Needed: the top of a welded stainless electrical box, which also carries the box's filter fan.

- It closes the space between four 1.5 mm walls, 360 from left to right and 501 from front to rear.
- The fan drops in from above, once the box is closed and wired. Its flange is 150 square, its body 120 square and 40 deep, and four M4 screws sit on a 138 square. Nobody can hold a nut inside.
- Wiring ducts on the left wall reach 75 into the box and end 24 below the roof. The fan's body must miss them.
- The fan weighs 0.4 kg.
- The outside is polished and shows.
- 25 boxes a year.

The walls hold the roof on all four sides, so it can be a flat sheet welded in at its edges. I make it 360 x 501 in 316L, like the box. Without folds only its thickness stiffens it, so I take 2 mm; that is (2 / 1.5)³ = 2.4 times as stiff as the walls' gauge.

The fan's window is 122 square, 1 mm clear of the body on each side, which leaves the flange 14 to rest on. Its centre is 253.5 from the left wall, so the body begins about 193 in, well past the ducts at 75.

Four 5.4 holes on the 138 square take clinch nuts, pressed in from below before the roof is welded. The fan can then be screwed down, or changed, from above. Laser cutting makes the whole part in one step.

The model, in CadQuery:

```python
"""Box roof. Origin at the box's outer front left corner, level with the roof's underside: x runs to the right, y to the rear, and the walls' inner faces lie 1.5 in."""

import cadquery as cq

CLINCH_HOLE = {4: 5.4, 6: 8.7}
SHEET = 1.5
STOUT = 2
BOX_W = 363
BOX_L = 504
BOX_FAN_AT = (255, 270)
BOX_FAN_HOLE = 122
BOX_FAN_SCREWS = 138


def slab(size, radius, zs, about=(0, 0)):
    """A rectangle with round corners, between two heights over the plane."""
    return (
        cq.Workplane("XY", origin=(about[0], about[1], min(zs)))
        .box(size[0], size[1], abs(zs[1] - zs[0]), centered=(True, True, False))
        .edges("|Z")
        .fillet(radius)
    )


roof = slab((BOX_W - 2 * SHEET, BOX_L - 2 * SHEET), 2, (0, STOUT), (BOX_W / 2, BOX_L / 2))
roof = roof.cut(slab((BOX_FAN_HOLE, BOX_FAN_HOLE), 3, (0, STOUT), BOX_FAN_AT))

screws = (
    cq.Workplane("XY", origin=(BOX_FAN_AT[0], BOX_FAN_AT[1], 0))
    .rarray(BOX_FAN_SCREWS, BOX_FAN_SCREWS, 2, 2)
    .circle(CLINCH_HOLE[4] / 2)
    .extrude(STOUT)
)

result = roof.cut(screws)
```
